Twelve cables run over the hall floor from a control cabinet and a welding source to a welding manipulator, and they need a bed that keeps them together and in place. The route is 2.80 m straight, then 1.40 m across its end.

The thickest cables are 15 mm; side by side all twelve take 116 mm, and they should lie in one layer with air between them, as two carry welding current. They are laid in from above after the bed is fixed. The floor is flat concrete. A strip 300 mm wide is free for it. Expect grinding dust, spatter and damp mopping. Each machine takes three equal lengths, so 90 a year.

An open channel lets the cables be laid in from above. Inside it is 276 mm wide, so twelve cables of 116 mm together leave 160 mm for air. The sides stand 25 mm high, 8 mm above a 15 mm cable on the 2 mm floor, and keep it from rolling out.

Galvanised sheet of 2 mm resists the damp without paint. It is laser cut and bent twice with a 2 mm inside radius, which any brake does; 90 a year would not pay for a rolled section.

Three pieces of 1,400 mm cover the route: two in line and one across. Each has two 6.6 mm holes on its centre line, 100 mm from the ends, for floor screws.

At the corner, one side of the across piece stands 25 mm high in the cables' way, and all twelve climb over it. Its bare 2 mm edge would cut into their sheaths, so rubber edge trim for 2 mm sheet is pushed onto that side before they are laid. It covers the full 1,400 mm, since the cabinet's cables come in over it too. The three pieces stay alike, and each machine takes 1.4 m of trim.

The part in CadQuery (millimetres):

```python
"""Floor tray. Its length runs along z; y = 0 lies on the hall floor and +y points up."""

import cadquery as cq

CLEAR = {3: 3.2, 4: 4.5, 5: 5.5, 6: 6.6, 8: 9, 10: 11, 12: 13.5, 16: 17.5}
TRAY_L, TRAY_W, TRAY_H, TRAY_T = 1400, 280, 25, 2


def channel(w, h, r):
    """Solid bar along z, standing on y = 0, with its two lower long edges rounded."""
    return (
        cq.Workplane("XY")
        .box(w, h, TRAY_L, centered=(True, False, False))
        .edges("|Z and <Y")
        .fillet(r)
    )


# the across piece gets rubber edge trim on the side that the cables cross
inner = channel(TRAY_W - 2 * TRAY_T, TRAY_H - TRAY_T, TRAY_T).translate((0, TRAY_T, 0))
tray = channel(TRAY_W, TRAY_H, 2 * TRAY_T).cut(inner)

result = (
    tray.copyWorkplane(cq.Workplane("XZ", origin=(0, 0, TRAY_L / 2)))
    .rarray(1, TRAY_L - 200, 1, 2)
    .circle(CLEAR[6] / 2)
    .cutBlind(-TRAY_T)  # for floor screws
)
```
